Six of these hold each hatch lid of a small boat down on its sponge seal, with 45 N apiece, and a boat has two hatches, so 9,600 are needed a year. Measured from the lid's edge at deck level, with y away from the lid and z up, it turns on a 3 mm pin at y 5, z 6, which runs in a pair of lugs 14.2 mm wide overall; the lid's top is at z 26, with a seat for a hook on either side, which falls in an arc of 20.5 mm about the pin to z 24.1 and is open to 8.5 mm inside the edge, and between them a groove 13.4 mm long and 1.4 mm deep, from 6 to 11 mm inside the edge. Neither waves nor the seal may open it, but one finger must, in spray, sun and cold.

Holding down and staying shut are separate jobs here. Two cheeks, 3.5 mm thick, straddle the lugs with 0.5 mm to spare on each side and hook into the seats, so each takes 23 N. A flat nose draws the lid down as the latch closes. Behind it the hook ends in an arc of 20.5 mm radius about the pin, so the seal's push points at the pin and can't turn the latch.

Between the cheeks a springy strap, 12 mm wide, reaches over the lid. Its barb drops 1.2 mm into the groove and keeps the latch shut. A ribbed thumb tab, 12.6 mm wide at its foot, lifts the barb out.

The strap bends at every use, so the latch is moulded in unfilled PA6, which is tougher than a glass-filled grade. Cheeks, strap and tab come from one tool, with two slides for the outer faces and the pin's holes. Both cheeks have 3 mm holes. The pin is grooved along half its length, and the ridges there, 3.09 mm across, make it a press fit in one cheek; it turns in the lugs.

The model, in build123d:

```python
"""Latch."""

import functools
import math
from build123d import *

LID_TOP = 26
LATCH_W = 22
LATCH_CHEEK = 3.5
LATCH_STRAP_W = 12
LATCH_PIVOT = (5, 6)
LATCH_PIN_D = 3
BARB_DEPTH = 1.2
HOOK_R, HOOK_LAND, HOOK_NOSE = 20.5, -4, -7.5  # the hook's flat nose draws the lid down; its land is an arc about the pin, so that the seal can't push it open
HOOK_Z = LATCH_PIVOT[1] + math.sqrt(HOOK_R ** 2 - (LATCH_PIVOT[0] - HOOK_LAND) ** 2)


def rounded_polygon(corners):
    """A sketch through (x, y, corner radius)."""
    with BuildSketch() as shape:
        with BuildLine():
            Polyline(*[c[:2] for c in corners], close=True)
        make_face()
        for x, y, r in corners:
            if r:
                fillet(shape.vertices().sort_by_distance((x, y))[0], r)
    return shape.sketch


def latch_strap():
    """The springy clip, as seen along the lid's edge. Its barb keeps the latch shut until the tab is pressed."""
    top, tip = LID_TOP, LID_TOP - BARB_DEPTH
    return rounded_polygon([(13.3, 9.5, 0), (12.6, 17, 12), (8.6, 26.5, 8), (2, top + 3.2, 6), (-10.5, top + 3.2, 0), (-10.7, top + 0.3, 0), (-9, tip, 0), (-6.5, tip, 0), (-6.3, top, 0), (3.2, top, 3),
                            (7.2, 23.6, 5), (10.4, 16.6, 10), (10.9, 9.5, 0)])


@functools.cache
def make_latch():
    y, z = LATCH_PIVOT
    half, inner = LATCH_W / 2, LATCH_W / 2 - LATCH_CHEEK
    heel, throat = (y - 1.3, z - 5.35), (0.3, z + math.sqrt(HOOK_R ** 2 - (y - 0.3) ** 2))
    with BuildSketch() as cheek:
        with BuildLine():
            Polyline(throat, (0.5, 9.5), (0.8, 4), heel, (8.5, 1.6), (13.5, 9.5), (12.9, 18), (8.5, 27.5), (-5, 34.5), (HOOK_NOSE - 0.2, LID_TOP + 0.5), (HOOK_NOSE, HOOK_Z), (HOOK_LAND, HOOK_Z))
            RadiusArc((HOOK_LAND, HOOK_Z), throat, HOOK_R)
        make_face()
        for corner, r in (((0.8, 4), 2), ((8.5, 1.6), 3), ((12.9, 18), 10), ((8.5, 27.5), 8), ((-5, 34.5), 1), ((HOOK_NOSE, HOOK_Z), 0.4), (throat, 1)):
            fillet(cheek.vertices().sort_by_distance(corner)[0], r)
    with BuildPart() as gussets:  # from the clip up to its tab
        with BuildSketch(Plane.YZ):
            Polygon((3, LID_TOP + 1.5), (2.5, LID_TOP + 5), (-7, 39), (-7, LID_TOP + 1.5), align=None)
        extrude(amount=half, both=True)
        with BuildSketch(Plane.XZ):
            with Locations((4.6, 0), (-4.6, 0)):
                Polygon((-1, LID_TOP), (1, LID_TOP), (0.75, 40), (-0.75, 40), align=None)
        extrude(amount=20, both=True, mode=Mode.INTERSECT)
    with BuildPart() as latch:
        with BuildSketch(Plane.YZ):  # cheeks, which hook over the lid and hold it down
            add(cheek.sketch)
        extrude(amount=half, both=True)
        with BuildSketch(Plane.XZ):
            Polygon((-inner - 0.1, 0), (inner + 0.1, 0), (inner - 0.2, 27), (inner - 0.05, 36), (0.05 - inner, 36), (0.2 - inner, 27), align=None)
        extrude(amount=20, both=True, mode=Mode.SUBTRACT)
        with BuildSketch(Plane.YZ):  # bridge between the cheeks
            Polygon((13.5, 9.5), (13.4, 11), (12.9, 14.5), (11.2, 14.5), (11.3, 9.5), align=None)
        extrude(amount=half - 1, both=True)
        with BuildSketch(Plane.YZ):
            add(latch_strap())
        extrude(amount=LATCH_STRAP_W / 2, both=True)
        with BuildSketch(Plane.YZ):  # thumb tab, with three ribs
            add(rounded_polygon([(-6.35, LID_TOP + 0.3, 0), (-6.5, 41, 0.8), (-8.4, 41, 0.8), (-8.5, 38, 0), (-9, 37.5, 0), (-9.1, 35, 0), (-9.6, 34.5, 0), (-9.7, 32, 0), (-10.2, 31.5, 0), (-10.4, LID_TOP + 0.3, 0)]))
        tab = extrude(amount=9, both=True, mode=Mode.PRIVATE)
        with BuildSketch(Plane.XZ):
            add(rounded_polygon([(-6.3, LID_TOP, 0), (6.3, LID_TOP, 0), (6, 41, 2), (-6, 41, 2)]))
        add(tab & extrude(amount=20, both=True, mode=Mode.PRIVATE))
        add(gussets.part)
        with Locations((0, y, z)):
            Cylinder(LATCH_PIN_D / 2, 2 * LATCH_W, rotation=(0, 90, 0), mode=Mode.SUBTRACT)
        with Locations((half, 5.5, 22), (-half, 5.5, 22)):
            Cylinder(1.5, 2, rotation=(0, 90, 0), mode=Mode.SUBTRACT)
    return latch.part


result = make_latch()
```
